This is the outer skin of a centrifuge's lid, 3,000 a year. A steel tray underneath takes all safety loads; the skin takes a hand's 40 N and knocks. Datum: the spindle's axis, and heights from the tray's top face.

- Case: 564 mm wide, rear face at y = 317. The front cover ends at −22 mm in its middle 464 mm, and at −9 mm beside it. On the right the cooling unit's cover begins at x = 284.
- Fixing holes in the tray: (±120, −240), (±218, −150), (±218, 150), (±110, 262), for 4.2 mm tapping screws from below.
- Tray's side flanges: 10 mm high at x = ±276.
- Tray's front flange: 10 mm high at y = −261, 400 mm wide. Rear flange: 20 mm high at y = 290, 292 mm wide.
- Two ribs at x = ±185, 45 mm wide and 23 mm high, from the hinges to y = −154, lower in front.
- Hinges: 54 mm wide at x = ±185, axis at y = 306, +10 mm; the lid opens 75°.
- A window on the axis: disc 45 x 2 mm with a 21.8 mm spigot, flush outside.

Electronics are near, so it must not feed a fire. It is wiped with 70% ethanol.

At 3,000 a year a mould pays for a large curved skin. ABS V0 is tough and flame retardant. The wall is 3 mm and follows the outside all over, to keep sinks away, except at the eight screw bosses. A boss's own wall is 2.9 mm where it joins the skin, so on the full 3 mm the plastic there would be 3.7 mm thick and likely to sink outside. Each boss's hole therefore runs 1 mm into the skin, and a groove 1 mm deep and 2 mm wide goes round its root; that leaves 3.1 mm.

What lies beneath sets the form. The shoulders are 14 mm high, so their inside passes 1 mm over the tray's side flanges. The middle, 464 mm wide, rises to 30 mm and clears the ribs by about 2 mm. A shallow dome on top of that reaches 39 mm at the window. In front the middle falls to a nose that ends at −20 mm, 2 mm above the front cover.

The window's seat is 46 mm wide and 2 mm deep, round a 22 mm hole. The mould is fed through this hole's place, which is then drilled out and leaves no gate mark.

Eight tapered bosses with 3.5 mm holes stand on the tray. Two notches, 72 mm wide, free the hinges. Draft is 1° at the sides and 3° at the rear.

CAD program (FreeCAD, mm):

```python
"""Lid shell. Heights count from the floor under the centrifuge; the tray's top face, LINER_Z + LINER_T, lies at 321."""

import math
import FreeCAD as App
import Part
from FreeCAD import Vector

FRONT = -340
REAR = 317
HALF = 282
TOP = 360
WALL = 3
DRAFT = 1
SHOULDER, SHOULDER_R, LEAN, EDGE_R = 335, 110, 5, 4
JOINT = -292
LID_EDGE = 314.5
FIELD = 232
NOSE_Y, NOSE_FOOT, NOSE_TOP, RIDGE, RIDGE_Y, CROWN_R = -310, 301, 312, 351, -185, 9000
DOME_R, WINDOW_D, SIGHT_D = 1800, 46, 22
DECK = 310
LINER_Z = 319
LINER_T = 2
LID_SCREWS = [(s * x, y) for s in (-1, 1) for x, y in ((120, -240), (218, -150), (218, 150), (110, 262))]
HINGE_X = 185
HINGE_W = 54


def tan(degrees):
    return math.tan(math.radians(degrees))


def across(y):
    """The plane of x and z at y; it faces the front."""
    return App.Placement(Vector(0, y, 0), App.Rotation(Vector(1, 0, 0), 90))


def side(x):
    return App.Placement(Vector(x, 0, 0), App.Rotation(Vector(1, 1, 1), 120))


def trapezoid(x0, x1, z, height, taper):
    """A profile that stands on z and narrows toward the top."""
    d = height * tan(taper)
    return [(x0, z), (x1, z), (x1 - d, z + height), (x0 + d, z + height)]


def prism(plane, points, height):
    corners = [plane.multVec(Vector(x, y, 0)) for x, y in points]
    face = Part.Face(Part.makePolygon(corners + corners[:1]))
    return face.extrude(plane.Rotation.multVec(Vector(0, 0, height)))


def rounds(z, places, d, height, taper):
    """Round pins, bosses or holes that stand on a plane."""
    top_r = d / 2 - height * tan(taper)
    return Part.makeCompound([Part.makeCone(d / 2, top_r, height, Vector(x, y, z)) for x, y in places])


def arc(centre, start, end):
    """The short arc about a centre."""
    way = (start - centre) + (end - centre)
    way.normalize()
    return Part.Arc(start, centre + way * (start - centre).Length, end).toShape()


def round_ends(shape, radius, y, z):
    """Round the edges of the left and right end faces that lie before y and above z."""
    ends = [f for f in shape.Faces if isinstance(f.Surface, Part.Plane) and abs(f.Surface.Axis.x) > 0.99]
    edges = [e for f in ends for e in f.Edges if e.CenterOfMass.y < y and e.CenterOfMass.z > z]
    return shape.makeFillet(radius, edges)


def shoulder(x0, x1, inset):
    """The case's curved side view from x0 to x1, with round edges, and draft toward the top."""
    x0, x1, slope = x0 + inset, x1 - inset, tan(DRAFT)
    x, r, lean = x0 - 20, SHOULDER_R - inset, math.radians(LEAN)
    middle = Vector(x, FRONT + SHOULDER_R, SHOULDER - SHOULDER_R)
    knee = middle - Vector(0, r * math.cos(lean), r * math.sin(lean))
    top = middle + Vector(0, 0, r)
    lines = Part.makePolygon([
        top,
        Vector(x, 400, top.z),
        Vector(x, 400, 0),
        Vector(x, knee.y + knee.z * tan(LEAN), 0),
        knee,
    ])
    view = Part.Face(Part.Wire([arc(middle, knee, top)] + lines.Edges))
    part = view.extrude(Vector(x1 - x0 + 40, 0, 0))
    sides = [(x + way * slope * d, DECK + d) for x, way, d in ((x0, 1, -320), (x1, -1, -320), (x1, -1, 60), (x0, 1, 60))]
    part = part.common(prism(across(401), sides, 800))
    return round_ends(part, EDGE_R - inset, 399, 1)


def with_bosses(outer, inner, z, places):
    """A shell with screw bosses that rise from a plane to its wall, which is 1 mm thinner in and round their roots."""
    bosses = rounds(z, places, 8.4, 45, -0.55).cut(rounds(z, places, 3.5, 45, 0.55))
    raised = inner.copy()
    raised.translate(Vector(0, 0, 1))
    roots = raised.common(rounds(z, places, 13.4, 45, 0.55))  # deepens the holes and leaves a 2 mm groove round each boss, against sinks
    return outer.cut(inner.fuse(roots).cut(bosses))


LID_PARTING = [(-400, NOSE_FOOT), (NOSE_Y + 5, NOSE_FOOT), (JOINT - 3, LID_EDGE), (400, LID_EDGE)]


def above(parting, x0=-400, x1=600):
    return prism(side(x0), parting + [(400, 420), (-400, 420)], x1 - x0)


def rear_draft(inset):
    return prism(side(-400), [(REAR - inset + 20 * tan(3), DECK - 20), (REAR - inset - 60 * tan(3), DECK + 60), (450, DECK + 60), (450, DECK - 20)], 1000)


def side_view(inset):
    """The crowned middle's profile at x = 0, with a round nose."""
    nose, ridge, r = NOSE_Y + inset, RIDGE - inset, 5 - inset
    foot = Vector(0, nose - 1, 285)
    tip = Vector(0, nose, NOSE_TOP - inset / 2)
    start = Vector(0, RIDGE_Y, ridge)

    # the arc leaves the ridge level and falls to the tip
    fall = ridge - tip.z
    arc_r = ((RIDGE_Y - nose) ** 2 + fall ** 2) / (2 * fall)
    centre = start - Vector(0, 0, arc_r)

    # the nose's round touches the front line and the arc
    up = tip - foot
    up.normalize()
    inward = Vector(0, up.z, -up.y)
    base = tip + inward * r
    offset = base - centre
    along = offset.dot(up)
    travel = -along + math.sqrt(along ** 2 - offset.dot(offset) + (arc_r - r) ** 2)
    round_centre = base + up * travel
    on_line = round_centre - inward * r
    on_arc = centre + (round_centre - centre) * (arc_r / (arc_r - r))

    lines = Part.makePolygon([start, Vector(0, 400, ridge), Vector(0, 400, 285), foot, on_line])
    return Part.Face(Part.Wire(lines.Edges + [arc(round_centre, on_line, on_arc), arc(centre, on_arc, start)]))


def lid_form(inset=0):
    """The lid's body: shoulders, a crowned middle that falls to the nose, and the dome over the rotor."""
    w = FIELD - inset
    crown, axis = Vector(0, 0, RIDGE - CROWN_R), Vector(0, 1, 0)
    view = side_view(inset)
    view.rotate(crown, axis, -2)
    middle = view.revolve(crown, axis, 4)
    middle = middle.common(prism(across(390), trapezoid(-w, w, 295, 70, DRAFT), 790))
    if not inset:
        middle = round_ends(middle, 3.5, 385, 296)

    dome = Part.makeCylinder(215, TOP + 1 - SHOULDER, Vector(0, 0, SHOULDER))
    dome = dome.common(Part.makeSphere(DOME_R - inset, Vector(0, 0, TOP - DOME_R)))

    form = shoulder(-HALF, HALF, inset)
    form = form.common(Part.makeBox(800, 900, 100, Vector(-400, -400, LID_EDGE)))
    form = form.fuse(middle).removeSplitter()
    form = form.fuse(dome).removeSplitter()
    form = form.cut(rounds(TOP - 2 - inset, [(0, 0)], WINDOW_D + 2 * inset, 10, -3))
    form = form.cut(rear_draft(inset))
    if not inset:
        form = form.common(above(LID_PARTING))
    return form.removeSplitter()


shell = with_bosses(lid_form(), lid_form(WALL), LINER_Z + LINER_T, LID_SCREWS)
shell = shell.cut(Part.makeCylinder(SIGHT_D / 2, 10, Vector(0, 0, RIDGE)))
for x in (-HINGE_X, HINGE_X):
    notch = trapezoid(x - HINGE_W / 2 - 9, x + HINGE_W / 2 + 9, DECK, 34, 3)
    shell = shell.cut(prism(across(REAR + 8), notch, 16))

result = shell.removeSplitter()
Part.show(result)
```
